Design the bottom cover of a quadcopter's hull, which also carries the light. Heights run down from the joint with the body; lengths run from the aircraft's middle.

- Joint outline: 55.2 mm wide, from 53.1 behind to 83.1 ahead, narrowing from 52 ahead to 20.3 at the nose. The rear corners are cut off by 3.
- Four arms leave on the diagonals, 20 wide and 13.5 deep below the joint.
- The body offers screw posts at 18 either side, 44 behind and 47 ahead, ending 12 down, for 2.2 mm tapping screws.
- The power board's underside is 17.5 down. It sheds about 5 W into an aluminium plate, 41 × 39 × 1, bonded inside the belly at the middle.
- The light mounts 22.5 down, 30 behind the middle, on three 2.2 mm shoulder screws at 15 radius (22, 158 and 270 degrees). Its collar is 64 across. A 4 × 12 contact block passes through its centre.

A hard landing pulls 19 N on the light. Dew and sparks occur. 2,000 a year.

This cover has to hang a light, let four arms out and pass heat, all in one thin tray. It is moulded in PC-ABS V0 because sparks fall near it, with walls of 1.5 mm. The arm notches are open at the joint, so the mould's core can shut off in them and no slides are needed.

The body's posts end 12 mm down, so four hollow bosses rise to meet them. The screw heads sit 9 mm up inside, and an 8 mm screw passes 1.5 of plastic and holds in 6.5.

The light's studs need more thread than the floor gives. Small bosses bring it to 4.5 mm, which still leaves 0.5 under the power board. The contact slot is 4.8 by 12.8, for 0.4 all round.

A window, 34 wide and 13 long, opens the floor under the aluminium plate, so that fins can carry its heat to the outside air. It starts 3.5 ahead of the middle, because the light's collar covers the floor up to 2.

Plain slots are far too small for the 5 W. Seven of 2.4 by 13 bare 7 × 2.4 × 13 = 218 mm² of metal, which at 50 W/m²K and 40 K above the air sheds 0.4 W, and the plastic round them passes under 1 W more. Even the window's 34 × 13 = 442 mm² sheds only 0.9 W from a flat plate. So I ask the plate's designer for eleven fins through the window, 1 thick, 12 long and reaching 10 below the floor: 11 × 2 × 12 × 10 = 2,640 mm², or 5.3 W. They run lengthwise from 4 to 16 ahead, clear of the collar, and at a pitch of 3.2 they take 33 of the window's 34.

CAD program (CadQuery, mm):

```python
"""Belly, in the aircraft's frame.

z runs up: the underside is at 69, the joint with the body at 91.5, and the body's shoulder, where the hull is widest, at 144.
y runs ahead from the aircraft's middle, so FRONT_Y and the near arms lie behind.
"""

import math
import cadquery as cq

DRAFT = 1
WALL = 1.5
GRIP = 4.5  # thread of a 2.2 shoulder screw in plastic
HALF_W, FRONT_Y, CORNER = 28.5, -54, 3
TAPER_Y, NOSE_Y, NOSE_HALF_W = 52, 84, 10.7  # the nose narrows between the far rotors
BELLY_Z = 69
SEAM_Z = 91.5
SHOULDER_Z = 144
BELLY_SCREWS = [(-18, -44), (18, -44), (-18, 47), (18, 47)]
BELLY_SEAT_Z = 78
ARM_ANGLES = (-45, 45, 135, 225)  # near right, far right, far left, near left
ARM_ROOT = (20, SEAM_Z, 78)  # width, top, bottom
ARM_ROUND = 5
LIGHT_Y = -30
STUD_R = 15
STUD_ANGLES = (22, 158, 270)


def tan(angle):
    return math.tan(math.radians(angle))


def polar(r, angle, x=0, y=0):
    return x + r * math.cos(math.radians(angle)), y + r * math.sin(math.radians(angle))


def level(z):
    return cq.Workplane("XY", origin=(0, 0, z))


def both_sides(points):
    """A closed outline from its right half, which runs upward."""
    return [*points, *((-x, y) for x, y in reversed(points))]


def oblong(w, h, x=0, y=0):
    return [(x + w / 2, y - h / 2), (x + w / 2, y + h / 2), (x - w / 2, y + h / 2), (x - w / 2, y - h / 2)]


def outline(z, points, r):
    """A wire through the points, with its corners rounded."""
    wire = cq.Wire.makePolygon([cq.Vector(x, y, z) for x, y in points], close=True)
    return wire.fillet2D(r, wire.Vertices())


def skin(*wires):
    """A ruled loft through the wires."""
    return cq.Solid.makeLoft(list(wires), True)


def pad(y, z, w, h, depth, r):
    """A block or pocket that stands on a level and narrows by its draft."""
    less = 2 * depth * tan(DRAFT)
    return skin(outline(z, oblong(w, h, 0, y), r), outline(z + depth, oblong(w - less, h - less, 0, y), r))


def peg(at, d, length):
    """A round boss or hole that starts at a point and narrows by its draft."""
    return cq.Solid.makeCone(d / 2, d / 2 - length * tan(DRAFT), length, cq.Vector(*at), cq.Vector(0, 0, 1))


def lean(z):
    """How far the body's wall stands inside the shoulder at a height."""
    return (SHOULDER_Z - z) * tan(DRAFT)


def plan_side(inset, corner=CORNER):
    """The right half of the hull's plan, set in from the shoulder."""
    slant = math.degrees(math.atan2(HALF_W - NOSE_HALF_W, NOSE_Y - TAPER_Y))
    w, front = HALF_W - inset, FRONT_Y + inset
    return [(w - corner, front), (w, front + corner), (w, TAPER_Y - inset * tan(slant / 2)), (NOSE_HALF_W - inset * tan(45 - slant / 2), NOSE_Y - inset)]


def plan(z, inset, corner=CORNER):
    return outline(z, both_sides(plan_side(inset, corner)), 2)


def belly_room():
    return skin(plan(BELLY_Z + WALL, 7.2, 2.4), plan(BELLY_Z + 3.8, 5.4, 2.2), plan(SEAM_Z, lean(SEAM_Z) + WALL, 2.2))


def arm_notch(angle):
    """The way of an arm's root through the belly's wall."""
    w, top, bottom = ARM_ROOT
    return channel(21, w + 0.4, top, bottom - 0.2, ARM_ROUND + 0.2, 31).rotate((0, 0, 0), (0, 0, 1), angle)


def channel(x, w, top, bottom, r, length):
    """A length of an arm's section: a U with drafted sides."""
    return (
        cq.Workplane("YZ", origin=(x, 0, 0))
        .polyline(both_sides([(w / 2 - (top - bottom) * tan(2), bottom), (w / 2, top)]))
        .close()
        .extrude(length)
        .edges("|X")
        .edges("<Z")
        .fillet(r)
    )


belly = cq.Workplane(
    obj=skin(plan(BELLY_Z, 6.8), plan(BELLY_Z + 1, 5.1), plan(BELLY_Z + 3.5, 3.9), plan(SEAM_Z, lean(SEAM_Z)))
)
belly = belly.cut(belly_room())
for angle in ARM_ANGLES:
    belly = belly.cut(arm_notch(angle))

for x, y in BELLY_SCREWS:
    belly = belly.union(peg((x, y, BELLY_Z + 1), 7.8, BELLY_SEAT_Z + WALL - BELLY_Z - 1))
    belly = belly.cut(peg((x, y, BELLY_Z), 5.2, BELLY_SEAT_Z - BELLY_Z))
belly = belly.cut(level(BELLY_SEAT_Z).pushPoints(BELLY_SCREWS).circle(2.5 / 2).extrude(WALL))

studs = [polar(STUD_R, angle, 0, LIGHT_Y) for angle in STUD_ANGLES]  # bosses for the bayonet studs
for x, y in studs:
    belly = belly.union(peg((x, y, BELLY_Z + WALL), 4.8, GRIP - WALL))
belly = belly.cut(level(BELLY_Z).pushPoints(studs).circle(1.8 / 2).extrude(GRIP))

belly = belly.cut(pad(LIGHT_Y, BELLY_Z, 4.8, 12.8, WALL, 0.5))  # spring contacts
belly = belly.cut(pad(10, BELLY_Z, 34, 13, WALL, 1))  # window for the heat plate's fins

result = belly
```
